- Joins the motor end of an actuator to its bearing housing, round a shaft coupling.
- Datum: the housing's plate, on the axis; positive toward the motor.
- Housing: 13.47 mm pilot to 2.5 mm, then 12 mm across to 9 mm. Its plate is 20 mm round, with 3 mm ears at ±10.5 mm and a flat pad 13.4 wide, 9.5 from the axis.
- Two M2.5 screws at ±10.5 mm, washers 4.8 mm, driven from the motor's side.
- Coupling: 6 mm, from 7.5 to 20.5 mm. Its set screw at 10 mm is tightened from the pad's side.
- Motor adapter: M14 x 0.5 thread from 17 to 20.1 mm, 14.27 mm pilot from 21 mm, 16 mm shoulder at 22.5 mm.
- Load: 100 N sideways at 64.5 mm.
- Carries off about 2 W of motor heat; air up to 50 °C.
- Annual number: 1,500.

The neck needs strength beside an opening, low mass and a path for heat. 7075 aluminium gives all three, and electroless nickel protects its thread. Bore, pilot and thread are turned in one chucking, so motor and screw line up. Outline, holes and window are milled.

The body is 16 mm across, which just lets the 4.8 mm washers lie beside it. Its bore is 13.5 mm. A 2 mm flange follows the housing's outline and takes the screws.

A window 7.5 by 9 mm, from 2.5 to 11.5 mm, opens over the set screw, with a small flat on each side. About 115 mm³ of section modulus remains there: 100 × 61.5/115 = 53 MPa, far below the alloy's yield.

At the motor end a 14.3 mm pilot bore centres the adapter, so the thread only has to clamp.

The model, in CadQuery:

```python
"""Neck."""

import math
import cadquery as cq

EDGE = 0.3  # lead-in chamfers
M2_5 = 2.5
CLEAR = {M2_5: 2.7}
BLOCK_D = 20
EAR_SPAN, EAR_R, EAR_BLEND = 21, 3, 2.5
PAD_HEIGHT = 9.5  # the flat pad, from the axis
NECK_D, NECK_L, NECK_FLANGE_T = 16, 22.5, 2
ADAPTER_THREAD = 14
ADAPTER_PITCH = 0.5
ADAPTER_PILOT_D = 14.3
ADAPTER_PILOT_L = 1.5
NECK_BORE, NECK_TAP_DEPTH = ADAPTER_THREAD - ADAPTER_PITCH, 7
WINDOW_W, WINDOW_L, WINDOW_R, WINDOW_START = 7.5, 9, 1.5, 2.5
SILL_L, SILL_HEIGHT = 8, 6.3  # a flat on each side of the window
SENSOR_W = 13.4  # the pad's width


def pair(span):
    return [(span / 2, 0), (-span / 2, 0)]


def polar(radius, angle):
    return cq.Vector(radius * math.cos(angle), radius * math.sin(angle))


def arc_middle(centre, start, end, radius):
    """The point halfway along the short arc from start to end."""
    return centre + (start + end - centre * 2).normalized() * radius


def lobed():
    """The outline that bearing housing and neck share: a ring that blends into two ears and a flat pad."""
    r, ear = BLOCK_D / 2, cq.Vector(EAR_SPAN / 2, 0)
    reach = r + EAR_BLEND  # from the axis to a blend's centre
    ear_angle = math.acos((reach**2 + ear.x**2 - (EAR_R + EAR_BLEND) ** 2) / (2 * reach * ear.x))
    pad_angle = math.acos((SENSOR_W / 2 + EAR_BLEND) / reach)
    below, above, pad = (polar(reach, angle) for angle in (-ear_angle, ear_angle, pad_angle))
    ring_below, ring_above, ring_pad = (polar(r, angle) for angle in (-ear_angle, ear_angle, pad_angle))
    ear_start, ear_end = (ear + (centre - ear).normalized() * EAR_R for centre in (below, above))
    pad_foot = cq.Vector(SENSOR_W / 2, pad.y)
    return (
        cq.Workplane("XY")
        .moveTo(0, -r)
        .threePointArc(polar(r, (-math.pi / 2 - ear_angle) / 2), ring_below)
        .threePointArc(arc_middle(below, ring_below, ear_start, EAR_BLEND), ear_start)
        .threePointArc(ear + cq.Vector(EAR_R, 0), ear_end)
        .threePointArc(arc_middle(above, ear_end, ring_above, EAR_BLEND), ring_above)
        .threePointArc(polar(r, (ear_angle + pad_angle) / 2), ring_pad)
        .threePointArc(arc_middle(pad, ring_pad, pad_foot, EAR_BLEND), pad_foot)
        .lineTo(SENSOR_W / 2, PAD_HEIGHT)
        .lineTo(0, PAD_HEIGHT)
        .mirrorY()
    )


window_z, pilot_z = WINDOW_START + WINDOW_L / 2, NECK_L - ADAPTER_PILOT_L - EDGE

# the stepped bore, with a lead-in at each end
bore = (
    cq.Workplane("XZ")
    .polyline(
        [
            (0, 0),
            (NECK_BORE / 2 + EDGE, 0),
            (NECK_BORE / 2, EDGE),
            (NECK_BORE / 2, NECK_L - NECK_TAP_DEPTH),
            (ADAPTER_THREAD / 2, NECK_L - NECK_TAP_DEPTH),
            (ADAPTER_THREAD / 2, pilot_z),
            (ADAPTER_PILOT_D / 2, pilot_z),
            (ADAPTER_PILOT_D / 2, NECK_L - EDGE),
            (ADAPTER_PILOT_D / 2 + EDGE, NECK_L),
            (0, NECK_L),
        ]
    )
    .close()
    .revolve(360, (0, 0), (0, 1))
)

# reaches the coupler's set screw
window = (
    cq.Workplane("XY")
    .box(WINDOW_W, NECK_D, WINDOW_L, centered=(True, False, True))
    .edges("|Y")
    .fillet(WINDOW_R)
    .translate((0, 0, window_z))
)

sill = (
    cq.Workplane("XY")
    .box(NECK_D, NECK_D, SILL_L, centered=(True, False, True))
    .translate((0, SILL_HEIGHT, window_z))
)

neck = (
    lobed()
    .extrude(NECK_FLANGE_T)
    .faces(">Z")
    .workplane(origin=(0, 0, 0))
    .pushPoints(pair(EAR_SPAN))
    .hole(CLEAR[M2_5])
    .faces(">Z")
    .workplane(origin=(0, 0, 0))
    .circle(NECK_D / 2)
    .extrude(NECK_L - NECK_FLANGE_T)
    .cut(bore)
    .cut(window)
    .cut(sill)
)

result = neck
```
